A hinge in a robot's hand joins a forked plastic link to a plastic arm between its two plates. Design the hinge's axle.

- Heights count from the underside of the lower plate. The lower plate reaches to 4.5 mm and the upper one runs from 15.55 to 20.05 mm. Both have 4.03 mm holes.
- The upper plate has a recess 7.5 mm wide and 1 mm deep round its hole. Nothing may stand more than 0.5 mm above the plate's top.
- The arm turns on two plain bushes with 4.04 mm bores, whose middles lie about 4.3 mm from the middles of the plates' holes.
- A steel shim ring, 0.5 mm thick with a 4.03 mm bore, lies round the axle between the upper bush and the upper plate.
- The axle goes in from above and must come out again for service. Printed plates vary, so allow 0.4 mm of end play.
- Worst load: each plate pushes sideways with 175 N, in opposite directions.
- Sixteen a year, in a dry room.

The plates' push bends the axle by 175 N × 4.3 mm = 750 N mm. In a 4 mm shank that is about 120 MPa, easy for 420 stainless bought hardened and tempered. Its hard, bright surface also suits the plain bushes, and it needs no coating.

I turn it with a 6 mm head, 1 mm high, which fills the recess's depth and lies flush when seated. The end play lets it rise by 0.5 mm, which is all that is allowed and leaves nothing for plates that are printed thin. Before the axle is made, the head must therefore be cut to 0.8 mm high: it then rises to 0.3 mm above a plate of true size, and 0.2 mm is left for thinner ones. In the model only the head's top may come down: PIVOT_HEAD_T is also the recess's depth, and at 0.8 it would set the groove 0.2 mm lower and let the head rise as far as before. From the recess's floor to the underside is 19.05 mm. The groove starts 19.45 mm below the head, which gives the 0.4 mm of play; the 0.6 mm clip adds 0.1 mm in its groove.

The groove is 3.2 mm in diameter and 0.7 mm wide, for one E-clip pushed on from the side, so the axle can be taken out with simple tools. A 1 mm tail with a chamfer follows and guides the tip through both plates and bushes.

The model, in build123d:

```python
"""Pivot pin. z = 0 is the underside of its head, 19.05 above the lower plate's underside; the SIDE_ heights count from the middle of the arm."""

from build123d import *

LEAD = 0.3  # lead-in chamfer of fits
SHIM = 0.5
PIVOT_CLIP = (3.2, 7, 0.6)
E_GROOVE_W = 0.7
PIN_END = 1
PRONG_T = 9
BUSH_FLANGE_T = 0.75
PRINT_PLAY = 0.4  # end play of the pin in its printed pieces, without the clip's 0.1 in its groove
SIDE_PLATE_T = 4.5
END_PLAY = 0.05
PRONG_H = PRONG_T / 2 + BUSH_FLANGE_T
SIDE_GAP, SIDE_FLOOR = 2 * PRONG_H + SHIM + END_PLAY, -PRONG_H - END_PLAY / 2
SIDE_SOLE, SIDE_H = SIDE_FLOOR - SIDE_PLATE_T, SIDE_FLOOR + SIDE_GAP + SIDE_PLATE_T
PIVOT_D = 4
PIVOT_HEAD_D = 6
PIVOT_HEAD_T = 1
SIDE_SEAT = SIDE_H - PIVOT_HEAD_T  # the heads lie flush
FINGER_LEVEL = 30
FINGER_ARM_T = 9
IDLER_T = 5
IDLER_TOP = FINGER_LEVEL - FINGER_ARM_T + IDLER_T + BUSH_FLANGE_T  # only for a longer pin, which isn't made here


def turned(*outline):
    """A solid of revolution about z from its outline (radius, z)."""
    with BuildPart() as body:
        with BuildSketch(Plane.XZ) as section:
            Polygon(*outline, align=None)
        revolve(section.sketch, Axis.Z)
    return body.part


PIVOT_GRIP, LONG_PIVOT_GRIP = (top - SIDE_SOLE + PRINT_PLAY for top in (SIDE_SEAT, IDLER_TOP))
PIVOT_TAIL = E_GROOVE_W + PIN_END


def pin_shank(grip):
    """The outline from the tip, past the clip's groove, up to the head at z = 0."""
    r, groove, tip = PIVOT_D / 2, PIVOT_CLIP[0] / 2, -grip - PIVOT_TAIL
    return [(0, tip), (r - LEAD, tip), (r, tip + LEAD), (r, -grip - E_GROOVE_W), (groove, -grip - E_GROOVE_W), (groove, -grip), (r, -grip), (r, 0), (PIVOT_HEAD_D / 2, 0)]


result = turned(*pin_shank(PIVOT_GRIP), (PIVOT_HEAD_D / 2, PIVOT_HEAD_T), (0, PIVOT_HEAD_T))
```
